Where a carrier's hull rails pass out through its end plates, spray and dust must be kept out.

- The rail is a box section 100 mm wide and 40 mm high, with outer corners of 3 mm radius.
- The plate's notch leaves 3 mm along the rail's inner side and 3 mm over its top. The rail's underside is level with the plate's lower edge, and its outer side with the plate's side edge; neither needs sealing. Rail and plate both stand on a cross tube, which closes the gap from below.
- The notch's own corner has a radius of 3.5 mm.
- One end plate is 9 mm thick, the other 2 mm. The rail runs on at least 15 mm beyond the plate's inner face.
- Both gaps vary with the welding of the hull.
- There are four such places in a vehicle, at left and right of both ends; 40 seals a year.
- Service: rain, mud and washing down. No load.

The gap is an L, and welding makes it uneven, so I want something soft that starts wider than the gap. A closed-cell foam band 4.5 mm wide in a 3 mm gap is squeezed by a third and still touches where the gap opens a little.

I cut the whole L in one piece from 6 mm sheet, so there is no joint at the corner, where water would find it. Its inner corner has the rail's 3 mm radius, and its outer corner has 3.5 mm, like the notch's, so the squeeze is a third there too. A band of even width would have a radius of 7.5 mm outside, and a squeeze of only about a tenth. That is too little for a welded hull: once both gaps have opened by 0.33 mm, such a band no longer touches the notch's corner. The upper leg stops at 97 mm, where the rail's outer corner begins to round off. The upright leg is 41.5 mm long from the rail's top, so that its foot presses on the cross tube; at the rail's own 40 mm it would only just meet the tube.

At 6 mm deep it lies within the thick plate and stands 4 mm proud of the thin one, where the rail still supports it. The shape is flat and the same from both faces, so turning it over serves left and right. Laser cutting needs no die for 40 a year. Contact adhesive holds it to the rail.

CAD program (FreeCAD, mm):

```python
"""Notch seal. Fills the gap between a rail and an end plate's notch; its origin is on the rail's inner bottom edge"""

import math

import FreeCAD as App
import Part
from FreeCAD import Vector

RAIL_W = 100
RAIL_H = 40
TUBE_WALL = 1.5
FOAM_T = 6
NOTCH_GAP = 3
NOTCH_SQUEEZE = 1.5
NOTCH_R = 3.5  # the notch's own corner; the seal's outer corner has the same, to be squeezed there too


def line(x1, y1, x2, y2):
    return Part.LineSegment(Vector(x1, y1, 0), Vector(x2, y2, 0)).toShape()


def corner(x, y, radius):
    """The arc that rounds the upper left corner at x, y, from its left side to its top."""
    c = Vector(x + radius, y - radius, 0)
    d = radius * math.sqrt(0.5)
    return Part.Arc(c + Vector(-radius, 0, 0), c + Vector(-d, d, 0), c + Vector(0, radius, 0)).toShape()


grow, r = NOTCH_GAP + NOTCH_SQUEEZE, 2 * TUBE_WALL
end = RAIL_W - r
top = RAIL_H + grow

# The foot reaches below the rail by the squeeze, and presses on the cross tube
outline = Part.Wire([
    line(0, -NOTCH_SQUEEZE, 0, RAIL_H - r),
    corner(0, RAIL_H, r),
    line(r, RAIL_H, end, RAIL_H),
    line(end, RAIL_H, end, top),
    line(end, top, -grow + NOTCH_R, top),
    corner(-grow, top, NOTCH_R),
    line(-grow, top - NOTCH_R, -grow, -NOTCH_SQUEEZE),
    line(-grow, -NOTCH_SQUEEZE, 0, -NOTCH_SQUEEZE),
])
seal = Part.Face(outline).extrude(Vector(0, 0, FOAM_T))

result = seal
Part.show(result)
```
